- Sits in the oil gap of a gearbox-oil cooler, where it must break up the flow and carry heat to both walls.
- The gap is a ring between two brass tubes: 17 across outside, 14 inside. The inner tube goes in at 13.5 and is then expanded to 14.
- Four of these parts lie end to end, centred on the cooler. Oil ports 7 across open at 175 either side of the middle and must not be covered.
- Once the inner tube is expanded, the parts must not slide or rattle.
- Oil flows lengthwise, at up to 3.4 MPa, equal on both faces.
- 120,000 a year.

A corrugated sleeve touches both tubes and leaves the oil clear channels along it. I use 0.2 mm C260 brass strip, stamped and folded from both edges inward until it closes. Oil pressure is equal on both faces, so the strip can be this thin.

Ten waves run round the ring, with folds of 0.3 inside radius. Their crests lie on the 17 mm bore. Their roots lie on a circle of 13.92, so the inner tube passes at 13.5 and bites by 0.04 a side when expanded to 14. That grip holds the sleeve.

The seam is left open at one root, which needs no joining and lets the sleeve give as it is clamped.

Each is 80 long. Four take 320 and end 11.5 short of the ports' edges. Turning each by half a wave in assembly splits the channels again.

CAD program (FreeCAD, mm):

```python
"""Turbulator."""

import FreeCAD as App
import Part
from FreeCAD import Vector
from math import asin, atan2, cos, degrees, hypot, pi, radians, sin

COOLER_D = 18
COOLER_WALL = 0.5
COOLER_INNER_D = 14
TURBULATOR_L = 80
TURBULATOR_WAVES = 10
TURBULATOR_T, TURBULATOR_R, TURBULATOR_SEAM, TURBULATOR_GRIP = 0.2, 0.3, 0.4, 0.04


def turbulator_wave():
    """Corners of the strip's middle line, from a root round to the same root, and the angles of its root and crest folds."""
    half, fold = pi / TURBULATOR_WAVES, TURBULATOR_R + TURBULATOR_T / 2
    root = COOLER_INNER_D / 2 - TURBULATOR_GRIP + TURBULATOR_R + TURBULATOR_T
    crest = COOLER_D / 2 - COOLER_WALL - TURBULATOR_R - TURBULATOR_T
    run, rise = crest * sin(half), crest * cos(half) - root
    slope = atan2(rise, run) + asin(2 * fold / hypot(run, rise))
    radii = (root - fold / cos(slope), crest + fold / cos(slope + half))
    corners = [
        Vector(0, radii[i % 2] * cos(i * half), radii[i % 2] * sin(i * half))
        for i in range(2 * TURBULATOR_WAVES + 1)
    ]
    return corners, degrees(2 * slope), degrees(2 * (slope + half))


def fold_arcs(offset):
    """Start, middle and end of each fold's arc, on the line that lies offset outward of the middle line."""
    corners, *angles = turbulator_wave()
    fold = TURBULATOR_R + TURBULATOR_T / 2
    arcs = []
    for i, p in enumerate(corners[1:-1], start=1):
        side = 1 if i % 2 else -1  # crests point outward, roots inward
        bend = radians(angles[i % 2]) / 2
        tip = Vector(p).normalize() * side
        across = Vector(0, -p.z, p.y).normalize()
        centre = p - tip * (fold / cos(bend))
        r = fold + side * offset
        arcs.append([centre + (tip * cos(a) + across * sin(a)) * r for a in (-bend, 0, bend)])
    return arcs


c = turbulator_wave()[0]
along = [(q - p).normalize() for p, q in ((c[0], c[1]), (c[-1], c[-2]))]
ends = [p + d * TURBULATOR_SEAM for p, d in zip((c[0], c[-1]), along)]

# Half the strip's thickness, square to the strip and outward, at each end
out = [
    Vector(0, along[0].z, -along[0].y) * (TURBULATOR_T / 2),
    Vector(0, -along[1].z, along[1].y) * (TURBULATOR_T / 2),
]

start = ends[0] + out[0]
edges = []
pos = start

# Outer side of the strip
for a, m, b in fold_arcs(TURBULATOR_T / 2):
    edges += [Part.LineSegment(pos, a).toShape(), Part.Arc(a, m, b).toShape()]
    pos = b

# Far end
for p in (ends[1] + out[1], ends[1] - out[1]):
    edges.append(Part.LineSegment(pos, p).toShape())
    pos = p

# Inner side, back to the first end
for a, m, b in reversed(fold_arcs(-TURBULATOR_T / 2)):
    edges += [Part.LineSegment(pos, b).toShape(), Part.Arc(b, m, a).toShape()]
    pos = a

last = ends[0] - out[0]
edges += [Part.LineSegment(pos, last).toShape(), Part.LineSegment(last, start).toShape()]

profile = Part.Face(Part.Wire(edges))
profile.translate(Vector(-TURBULATOR_L / 2, 0, 0))
result = profile.extrude(Vector(TURBULATOR_L, 0, 0))
Part.show(result)
```
